The last piece of a robot arm offers a tool face to ISO 9409-1-50-4-M6 (63 h8 outside, 31.5 H7 recess 6 mm deep, four M6 on a 50 mm circle at 45°, a 6 H7 pin hole on it at 0°), 10 mm in front of a torque sensor's face; 80 are needed a year. The sensor has a 60 mm spigot that stands 3.5 mm above its shoulder, eight M3 threads at radius 27.3 mm, from 22.5° in 45° steps, and a 3 mm dowel at the same radius, at 180°, which stands 5 mm out of its face. A trim collar, bored 66 mm up to 0.5 mm above the sensor's face and 63 mm from there to 2 mm, is glued round the foot of the piece. Inside radius 23 mm the sensor flexes and must not be touched, a circuit board with screw heads rises 2.9 mm there within radius 15 mm and has to be shut in, and the joint carries a 7 kg tool and 38 N m at peak.

Only 10 mm lies between sensor and tool face, and the recess takes 6 of them. The board's screw heads take 2.9 mm from below. That leaves room for a floor 0.8 mm thick with 0.3 mm of air under it, which closes the board off from the recess.

The flange bears on the sensor's rim only, outside radius 23.5 mm, so the flexing part stays free. A skirt 3 mm deep fits round the 60 mm spigot and centres the flange. Its depth stays short of the 3.5 mm shoulder, so the face seats first.

At 38 N m, each of the eight M3 screws must hold 38 / 0.0273 / 8 = 174 N. Friction under about 2 kN of preload gives 300 N. Their heads are sunk 3.3 mm, below the tool face.

The M6 threads are used again and again, so I take 7075-T6. The M6 holes and the pin hole reach in to radius 22 mm, 1.5 mm past the seat's inner edge, so if they were left open right through, all five would open into the board's room without a tool. The pin hole is therefore blind: it is reamed 6.5 mm deep for a pin that reaches in 6 mm, and about 1.4 mm of metal stays below it. A blind M6 thread 8 mm deep would need a hole drilled 10 mm deep, which is the flange's whole thickness. So the M6 threads run right through, and the drawing calls for their lowest 2 mm to be filled with neutral-cure silicone, flush with the seat outside radius 23.5 mm and with the underside, 1 mm higher, inside it, so that the silicone stays off the sensor's flexing part. It cures before the flange goes onto the sensor. A tool's screws may then reach in 8 mm at most; past 10 mm they would press on the sensor's flexing part. The silicone wouldn't stop them, so the arm's manual must give this limit. Face, spigot and recess are turned in one chucking, and seat and skirt in the other; then the holes are drilled, reamed and tapped.

The model, in CadQuery:

```python
"""Tool flange."""

import math
import cadquery as cq

FLANGE_AT = 78
GLUE = 0.03
LEAD, BREAK = 0.5, 0.3  # lead-in chamfer, broken edge
CLEAR = {2: 2.3, 2.5: 2.8, 3: 3.4, 4: 4.5, 5: 5.5, 6: 6.6, 8: 9}
DRILL_POINT = 140


def polar(r, angle):
    return r * math.cos(math.radians(angle)), r * math.sin(math.radians(angle))


def circle(r, count, start=0):
    return [polar(r, start + 360 * k / count) for k in range(count)]


PIN_D = 3
W_WHEEL_R = 33
W_WINDOWS = (14, 23, 5.5, 2)
W_SPIGOT_R = 30
TOOL_SPOTS = circle(27.3, 8, 22.5)
TOOL_PIN = (-27.3, 0)
AXIS_7_AT = 68
TOOL_R, TOOL_BORE, TOOL_RECESS, TOOL_FACE, TOOL_CIRCLE, TOOL_DOWEL = 31.5, 15.75, 6, FLANGE_AT - AXIS_7_AT, 25, (6, 12)
TOOL_FLOOR, SKIRT_TOP, SKIRT_L = TOOL_FACE - TOOL_RECESS - 0.8, 0.5, 3
TOOL_FLANGE = [
    (0, TOOL_FACE - TOOL_RECESS), (TOOL_BORE, TOOL_FACE - TOOL_RECESS), (TOOL_BORE, TOOL_FACE, LEAD), (TOOL_R, TOOL_FACE, LEAD), (TOOL_R, SKIRT_TOP),
    (W_WHEEL_R - GLUE, SKIRT_TOP, LEAD), (W_WHEEL_R - GLUE, -SKIRT_L, BREAK), (W_SPIGOT_R, -SKIRT_L, BREAK), (W_SPIGOT_R, 0), (W_WINDOWS[1] + 0.5, 0), (W_WINDOWS[1] + 0.5, 1),
    (20, 1), (20, TOOL_FLOOR), (0, TOOL_FLOOR)]


def chamfered(outline):
    """The corners of an outline, each chamfer as two."""
    points = []
    for before, corner, after in zip(outline[-1:] + outline, outline, outline[1:] + outline):
        if len(corner) == 2:
            points.append(corner)
        else:
            for other in (before, after):
                share = corner[2] / math.dist(corner[:2], other[:2])
                points.append((corner[0] + (other[0] - corner[0]) * share, corner[1] + (other[1] - corner[1]) * share))
    return points


def turned(outline):
    return cq.Workplane("XZ").polyline(chamfered(outline)).close().revolve(360, (0, 0), (0, 1))


def pilot(d, depth):
    """Diameter and depth of the drill that goes before a reamer."""
    return round(d - 0.21, 1), depth + 0.6


def reamed(d, depth):
    """A blind reamed hole, down from the origin; it ends in its drill's point."""
    drill_d, drill_depth = pilot(d, depth)
    tip = drill_depth + drill_d / 2 / math.tan(math.radians(DRILL_POINT / 2))
    return turned([(0, 0), (d / 2, 0), (d / 2, -depth), (drill_d / 2, -depth), (drill_d / 2, -drill_depth), (0, -tip)])


# Nothing may open into the gauge board's room: the pin hole is blind, and the lowest 2 of the M6 threads are filled with silicone
dowel_hole = reamed(TOOL_DOWEL[0], TOOL_DOWEL[1] / 2 + 0.5).translate((TOOL_CIRCLE, 0, TOOL_FACE))
pin_hole = reamed(PIN_D + 0.05, 5.5).rotate((0, 0, 0), (1, 0, 0), 180).translate((*TOOL_PIN, 0))

flange = (
    turned(TOOL_FLANGE)
    .copyWorkplane(cq.Workplane("XY", origin=(0, 0, TOOL_FACE)))
    .pushPoints(TOOL_SPOTS)
    .cboreHole(CLEAR[3], 6, 3.3, TOOL_FACE)
    .pushPoints(circle(TOOL_CIRCLE, 4, 45))
    .hole(6, TOOL_FACE)
    .cut(dowel_hole)
    .cut(pin_hole)
)

result = flange
```
